Six shafts in each rice machine drive washable rollers and stirrers through the side of a wet bay. Each needs a housing, so that's 3,000 a year.

Take the plate's outer face as zero, outward positive.
- The plate is 3 or 4 mm thick, with a 31.2 mm hole and three M3 threads on a 38 mm circle.
- The shaft carries two 6001 bearings (12 x 28 x 8), from 4 to 20 mm, kept on by a circlip for a 12 mm shaft just beyond, at most 19 mm across its lugs.
- A lip seal, 15 x 28 x 7, faces the bay, from -3 to 4.
- In a jam the gear pushes with up to 830 N at 35 mm, the roller with 100 N at -22 mm.
- The next shaft, with the same housing, is 48.8 mm away, and gears start at 26 mm.
- Beside two of the shafts, an idler gear's stud, 10 mm thick, stands on the plate only 28 mm away.

Rice water and vinegar reach the bay side. The bearings must line up with each other.

Seal and bearings share one outside diameter, 28 mm, and stack to 7 + 8 + 8 = 23 mm. So a single straight bore takes all three. It is turned to 27.99 mm in one chucking, which lines the bearings up without further work.

The bearing centres are only 8 mm apart, so the outer one sees the most: 830 x 27/8 + 100 x 30/8 = 3.2 kN. Over 28 x 8 mm that is 14 MPa, light work for aluminium 6061-T6. It turns quickly at 3,000 a year, and anodising protects it. The bore is plugged meanwhile, as the coat would tighten its fit.

The bearing has less in hand: 3.2 kN is a third over the 6001's static rating of about 2.4 kN. A jam may mark its races a little, which a slow drive can bear if jams are rare.

A 2 mm lip at the outer end stops the bearings, and its 23 mm opening clears the circlip. At the other end a 31 mm spigot centres the housing in the plate and is 3 mm long, so it doesn't stand out into the bay.

The flange is 45 mm across, which leaves 3.8 mm to the next housing, but only 28 - 22.5 - 5 = 0.5 mm to the idler's stud, so it can't be any wider. It is 22 mm long, 4 mm short of the gears. Three 3.4 mm holes run right through.

The model, in build123d:

```python
"""Bearing housing. For a 15 x 28 x 7 lip seal and two 6001 bearings."""

import math
from build123d import *

def polar(centre, distance, angle):
    return centre[0] + distance * math.cos(math.radians(angle)), centre[1] + distance * math.sin(math.radians(angle))


HOUSING_D, HOUSING_L, HOUSING_PILOT, HOUSING_BOLTS = 45, 22, 31, [polar((0, 0), 19, a) for a in (30, 150, 270)]


def outline(corners):
    """A face from corners (u, v) or (u, v, radius)."""
    points, arcs = [Vector(*c[:2]) for c in corners], []
    for k, corner in enumerate(corners):
        here, radius = points[k], corner[2] if len(corner) > 2 else 0
        back, on = (points[k - 1] - here).normalized(), (points[(k + 1) % len(points)] - here).normalized()
        half = math.radians(back.get_angle(on)) / 2
        reach = radius / math.tan(half)
        arcs.append((here + back * reach, here + (back + on).normalized() * (radius / math.sin(half) - radius), here + on * reach) if radius else (here, None, here))
    edges = []
    for (start, middle, end), following in zip(arcs, arcs[1:] + arcs[:1]):
        edges += [Edge.make_three_point_arc(start, middle, end)] if middle else []
        edges += [Edge.make_line(end, following[0])] if (following[0] - end).length > 1e-6 else []
    face = Face(Wire(edges))
    return face if face.normal_at().Z > 0 else -face


def level(z):
    return Plane.XY.offset(z)


def holes(plane, spots, d, depth, point=False):
    """Holes from the plane along its normal (against it, if depth is negative); point leaves the drill's cone."""
    way, cone = math.copysign(1, depth), d / 2 / math.tan(math.radians(59)) if point else 0
    drill = Solid.revolve(Plane.XZ * outline([(0, 0), (d / 2, 0), (d / 2, depth), (0, depth + way * cone)]), 360, Axis.Z)
    add([plane * Pos(*spot) * drill for spot in spots], mode=Mode.SUBTRACT)


def turned(profile):
    """Revolves corners (radius, z) about z."""
    revolve(Plane.XZ * outline(profile), Axis.Z)


HOUSING_SEAT = 27.99  # M7, for 6001 bearings
HOUSING = [(14.5, -3), (15.2, -3), (15.5, -2.7), (HOUSING_PILOT / 2, 0), (HOUSING_D / 2, 0), (HOUSING_D / 2, HOUSING_L - 0.5), (HOUSING_D / 2 - 0.5, HOUSING_L), (11.5, HOUSING_L), (11.5, 20), (HOUSING_SEAT / 2, 20), (HOUSING_SEAT / 2, -2.5)]

with BuildPart() as housing:
    turned(HOUSING)
    holes(level(0), HOUSING_BOLTS, 3.4, HOUSING_L)

result = housing.part
```
